A gramophone's winding crank travels inside the lid. Two of these parts hold it there, one on each of its bare straight stretches.

Requirements:
- Hold a steel rod of 6 mm diameter with its centre 13 mm from the lid's inner face.
- The lid panel is 9 mm plywood; nothing may come through it.
- The record spindle's tip is 36 mm from the panel when the lid is shut.
- The crank weighs about 50 g. In a jolt of 10 g the part nearer the grip takes nearly four fifths of the 5 N, so each part must hold 4 N.
- The user presses the crank in and pulls it out with one hand at every use.
- Quantity: 6,000 a year.

Hard spring steel strip of 0.4 mm is enough for so light a rod. Two legs, 12 mm wide, rise from a wide foot, lean together and form a vee on each side of the rod at 13 mm height. Each vee is formed 0.3 mm into the rod. With a leg length of about 14 mm the stiffness is some 14 N/mm, so each side presses with about 4 N and the crank stays quiet.

The mouth above is 4.3 mm wide. Passing the rod spreads each leg 0.9 mm and stresses its root to less than 500 MPa, which hard strip stands. On the way out the pull peaks where each leg is spread some 0.55 mm and slopes 20 degrees. At about 10 N/mm up there and a friction of 0.15 that is 2 × 5.5 × (0.36 + 0.15) = 5.6 N, so the 4 N of a jolt are held. The flared lips end about 20 mm from the panel, well short of the spindle.

The foot carries a tongue 28 mm long across the strip, with a 3.2 mm hole 10 mm to each side. There the round screw heads clear the legs, and the 8 mm screws stay inside the plywood.

It is stamped, formed on a multi-slide, tumbled and blackened.

The part in FreeCAD (millimetres):

```python
"""Crank clip."""

from math import cos, radians, tan
import FreeCAD as App
import Part
from FreeCAD import Vector

CLEAR_3 = 3.2
CRANK_CLIP_T, CRANK_CLIP_W, CRANK_CLIP_H, CRANK_CLIP_HOLE = 0.4, 12, 13, 10
CRANK_D = 6
CRANK_CLIP_SEATS = [(0, side * CRANK_CLIP_HOLE) for side in (-1, 1)]


def left(way, distance):
    return Vector(-way.z, 0, way.x) * distance


def ribbon(points, radius, t):
    """The section of a bent sheet, from its middle line."""
    points = [Vector(x, 0, z) for x, z in points]
    here = points[0] + left((points[1] - points[0]).normalize(), t / 2)
    edges = []
    # up one side of the sheet, across its end and back down the other
    for path in (points, points[::-1]):
        ways = [(b - a).normalize() for a, b in zip(path, path[1:])]
        for corner, u, v in zip(path[1:], ways, ways[1:]):
            angle = u.getAngle(v)
            setback = radius * tan(angle / 2)
            a = corner - u * setback + left(u, t / 2)
            b = corner + v * setback + left(v, t / 2)
            bulge = (b - a).Length / 2 * tan(angle / 4)
            middle = (a + b) * 0.5 + (u - v).normalize() * bulge
            edges.append(Part.LineSegment(here, a).toShape())
            edges.append(Part.Arc(a, middle, b).toShape())
            here = b
        for side in (t / 2, -t / 2):
            end = path[-1] + left(ways[-1], side)
            edges.append(Part.LineSegment(here, end).toShape())
            here = end
    return Part.Face(Part.Wire(edges))


def bent(points, radius, t, width):
    section = ribbon(points, radius, t)
    return section.translated(Vector(0, -width / 2, 0)).extrude(Vector(0, width, 0))


def vee_legs(d, t, width, height, foot, waist):
    """A spring clip that grips a round in two vees; each leg is drawn 0.3 into it."""
    belly = (d / 2 - 0.3 + t / 2) / cos(radians(25))
    rise = (belly - waist) / tan(radians(25))
    leg = [(foot, t / 2), (waist, height - rise), (belly, height), (waist, height + rise), (waist + 3, height + rise + 5)]
    return bent([(-x, z) for x, z in leg[::-1]] + leg, 4.5 * t, t, width)


def slot(length, r, t):
    """A round-ended plate along Y, with its end centres length apart."""
    y = length / 2
    outline = Part.Wire([
        Part.LineSegment(Vector(r, -y, 0), Vector(r, y, 0)).toShape(),
        Part.Arc(Vector(r, y, 0), Vector(0, y + r, 0), Vector(-r, y, 0)).toShape(),
        Part.LineSegment(Vector(-r, y, 0), Vector(-r, -y, 0)).toShape(),
        Part.Arc(Vector(-r, -y, 0), Vector(0, -y - r, 0), Vector(r, -y, 0)).toShape(),
    ])
    return Part.Face(outline).extrude(Vector(0, 0, t))


clip = slot(2 * CRANK_CLIP_HOLE, 4, CRANK_CLIP_T)
for x, y in CRANK_CLIP_SEATS:
    clip = clip.cut(Part.makeCylinder(CLEAR_3 / 2, CRANK_CLIP_T + 2, Vector(x, y, -1)))
clip = clip.fuse(vee_legs(CRANK_D, CRANK_CLIP_T, CRANK_CLIP_W, CRANK_CLIP_H, 7.5, 2.1)).removeSplitter()

result = clip
Part.show(result)
```
